A knob on a robot mower sets the cutting height, and your part turns its rotation into 40 mm of lift in less than one turn, with five clicked positions that hold. The cutter weighs 8 N and its guides add 6 N; a stone can push up with 70 N.

z is up from the top of a fixed post, 12.4 mm across there, with a 7.9 mm pin 9 mm high on it. A roof begins at z 52.5 with a 12.5 mm hole. Above it a 12 × 2 O-ring sits in a 15.2 mm bore, z 59.2 to 61.6, and the knob's hub fills z 61.6 to 72.8. Its bore is 9.8 mm with a flat 3.9 mm from the axis, and opens at 45° to 12.4 mm at its lower end; a 3.5 mm tapping screw reaches 11 mm into your end. The nut is a block at one side, 24 mm wide and 13.5 high, 20 to 25 mm from the axis; it travels between z −3.5 and 50 and will be cut to your thread. You are wound in past it from above. A leaf spring, 10 mm wide, presses upward at radius 19.6, its nose at z −6.0 when home. At middle height the nose stands 110° clockwise from the flat in the knob's hub, seen from above. Greased, 30,000 per year.

Forty millimetres in 300° asks for a lead of 48 mm and puts the five positions 75° apart. Lifting 14 N then takes 14 × 48 / 2π = 107 N mm before thread friction.

With one start, a nut at one side would lose the thread for part of each turn. Six starts stand 60° apart, and the nut spans 66° of the 44 mm thread, so it always holds at least one. The thread climbs at about 20° and can run back. Five notches in the foot take the spring's nose and hold the height; whether they hold against a stone must be tested. The foot is no wider than the thread's root, so it passes the nut.

Acetal slides well and is injection moulded, with four side jaws for the thread. The barrel is hollow, about 2 mm thick under the root, to limit sink. A web carries it on the spindle, which turns on the pin. The spindle narrows to 12 mm at the O-ring and ends in a flatted shank for the knob, with a screw hole.

The model, in CadQuery:

```python
"""Height screw. Here z counts from the ground; the post's top, z 0 in the brief, is at 138."""

import math
import cadquery as cq

PILOT = {2.2: 1.7, 2.9: 2.3, 3.5: 2.8}
CUT_TRAVEL = 20
LEAD, STARTS, THREAD_R, THREAD_ROOT_R, THREAD_Z = 48, 6, 22, 19.8, (134, 190)
BARREL_Z = 131
BARREL_BORE_R = 17.8
POST_Z = 138
SETTINGS = 5
SETTING_TURN = 360 * 2 * CUT_TRAVEL / LEAD / (SETTINGS - 1)
SPINDLE_TOP = 210.8
KNOB_HUB_Z = 199.6
DETENT_TURN = -20
DETENT_Z = 127
DETENT_T = 0.6
DETENT_RISE = 6.2
DETENT_BEND = 2.4


def tan(degrees):
    return math.tan(math.radians(degrees))


def polar(r, degrees):
    return (r * math.cos(math.radians(degrees)), r * math.sin(math.radians(degrees)))


def peg(d, start, end, draft):
    """A round pin of diameter d at start, which narrows toward end by the draft."""
    length = abs(end - start)
    direction = cq.Vector(0, 0, 1 if end > start else -1)
    return cq.Solid.makeCone(d / 2, d / 2 - length * tan(draft), length, cq.Vector(0, 0, start), direction)


def pilot(screw, mouth, floor):
    """The cored hole that a screw for plastics cuts its thread in."""
    return peg(PILOT[screw], mouth, floor, 0.5)


def flatted(d, flat, start, end, draft):
    """A pin with a flat on its +x side."""
    less = (end - start) * tan(draft)
    r1, x1 = d / 2, flat
    r2, x2 = r1 - less, x1 - less
    y1, y2 = math.sqrt(r1**2 - x1**2), math.sqrt(r2**2 - x2**2)
    return (
        cq.Workplane("XY", origin=(0, 0, start))
        .moveTo(x1, y1).threePointArc((-r1, 0), (x1, -y1)).close()
        .workplane(offset=end - start)
        .moveTo(x2, y2).threePointArc((-r2, 0), (x2, -y2)).close()
        .loft(ruled=True)
    )


def thread():
    """The height screw's six-start right-hand thread, about its own axis."""
    step, low, high = 360 / STARTS, THREAD_ROOT_R, THREAD_R
    root, crest = 19.5, 8
    middle, flank = (low + high) / 2, (root + crest) / 2
    profile = cq.Workplane("XY", origin=(0, 0, THREAD_Z[0])).moveTo(*polar(low, -root))
    for a in (k * step for k in range(STARTS)):
        profile = (
            profile
            .threePointArc(polar(middle, a - flank), polar(high, a - crest))
            .threePointArc(polar(high, a), polar(high, a + crest))
            .threePointArc(polar(middle, a + flank), polar(low, a + root))
            .threePointArc(polar(low, a + step / 2), polar(low, a + step - root))
        )
    length = THREAD_Z[1] - THREAD_Z[0]
    return profile.close().twistExtrude(length, 360 * length / LEAD)


web = POST_Z + 10

# the detent's ring passes the half nut as the screw is wound in
ring = (
    cq.Workplane("XY", origin=(0, 0, BARREL_Z))
    .circle(THREAD_ROOT_R - 0.05)
    .extrude(THREAD_Z[0] - BARREL_Z)
)

screw = (
    thread()
    .union(ring)
    .cut(peg(2 * BARREL_BORE_R, BARREL_Z, web, 0.6))
    .cut(peg(2 * BARREL_BORE_R + 0.5, THREAD_Z[1], web + 2.5, 0.6))
    .union(peg(13, web + 1, POST_Z, 0.6))
    .union(peg(12.85, web + 1, KNOB_HUB_Z - 0.2, 0.5))
    .union(flatted(9.7, 3.85, KNOB_HUB_Z - 0.2, SPINDLE_TOP, 0.5))
    .union(peg(11.9, KNOB_HUB_Z - 0.2, KNOB_HUB_Z + 2.3, 45))  # the O-ring's lead-in
    .cut(peg(8.2, POST_Z, KNOB_HUB_Z - 4.5, 0.6))
    .cut(pilot(3.5, SPINDLE_TOP, KNOB_HUB_Z - 2.8))
)

apex = DETENT_Z + DETENT_RISE
notch = (
    cq.Workplane("XZ", origin=(0, -16, 0))
    .polyline([(-4, apex - 4), (4, apex - 4), (0, apex)])
    .close()
    .extrude(7)
    .edges("|Y").edges(">Z")
    .fillet(DETENT_BEND + DETENT_T)
)
for k in range(SETTINGS):
    screw = screw.cut(notch.rotate((0, 0, 0), (0, 0, 1), DETENT_TURN + (k - 2) * SETTING_TURN))

result = screw
```
